Please design the piece that turns a guide robot's drive wheel and carries it in its bearings. Let z = 0 be the face against which the wheel's web sits, plus outward.

- Gearbox shaft: 14 mm, ending at z 0, with a 5 × 5 × 20 key from z −24 to −4. The gearbox's fixed pilot ends at z −32.
- Two 6805 bearings (25 × 37 × 7) at z −28 to −21 and −15 to −8, with a 6 mm spacer between their inner rings. Their housing ends at z −8.
- Wheel: 22 mm bore, six M4 screws from outside on a 34 mm circle.

Torque peaks at 34 N m, in both directions. The wheel load is 190 N, 600 N at worst, at z −15.5. Speed is 150 rpm. The gearbox shaft must carry no wheel load. 120 a year.

The bearings carry the wheel, so the axle is a sleeve that slips over the gearbox shaft and takes only torque from it. The key decides the material: 34 N m at 7 mm radius is 4.9 kN, on a flank of about 15 × 2 mm, or 160 MPa. C45 takes that.

It is turned and its bore reamed; the keyway is broached right through. The 25.01 mm bearing seat is ground for a press fit on the inner rings. A 28 mm shoulder stops the outer bearing without touching its outer ring, and a circlip groove behind the inner one holds the set together.

The 42 mm flange is 7 mm thick, enough thread for the M4 screws, and runs 1 mm clear of the housing. A pilot 5 mm long centres the wheel, so the screws needn't. The inner end stops 0.5 mm short of the gearbox's pilot.

The model, in OpenSCAD:

```openscad
// Axle. Hollow and keyed to the gearbox shaft.

$fn = 96;
eps = 0.01;

LEAD_IN = 0.5;

WEB_X = 218;
WHEEL_PILOT = 22;
WHEEL_HOLES = [for (a = [0 : 60 : 300]) 34 / 2 * [cos(a), sin(a)]];
BEARING_BORE = 25;
BEARING_W = 7;
BEARING_X = [190, 203];
JOURNAL_D = BEARING_BORE + 0.01;
CLIP_GROOVE = 23.9;
FLANGE_D = 42;
FLANGE_T = 7;
SHAFT_D = 14;
KEY_W = 5;
GEARBOX_X = 183;

r = JOURNAL_D / 2;
c = LEAD_IN;
bore = SHAFT_D / 2 + 0.01;
start = GEARBOX_X + 3.5 - WEB_X;
clip = BEARING_X[0] - WEB_X;
shoulder = BEARING_X[1] + BEARING_W - WEB_X;
pilot = WHEEL_PILOT / 2 - 0.02;

module drill(d, points, depth) {
    for (p = points)
        translate([p[0], p[1], -depth - eps])
            cylinder(d = d, h = depth + 2 * eps);
}

module axle() {
    difference() {
        rotate_extrude()
            polygon([
                [bore + c, start], [r - c, start], [r, start + c],
                [r, clip - 1.3], [CLIP_GROOVE / 2, clip - 1.3], [CLIP_GROOVE / 2, clip], [r, clip],
                [r, shoulder], [14, shoulder],
                [14, -FLANGE_T], [FLANGE_D / 2, -FLANGE_T], [FLANGE_D / 2, 0],
                [pilot, 0], [pilot, 5 - c], [pilot - c, 5],
                [bore, 5], [bore, start + c]
            ]);
        translate([0, -KEY_W / 2, start - eps])
            cube([9.3, KEY_W, 5 - start + 2 * eps]);
        drill(4, WHEEL_HOLES, FLANGE_T);
    }
}

axle();
```
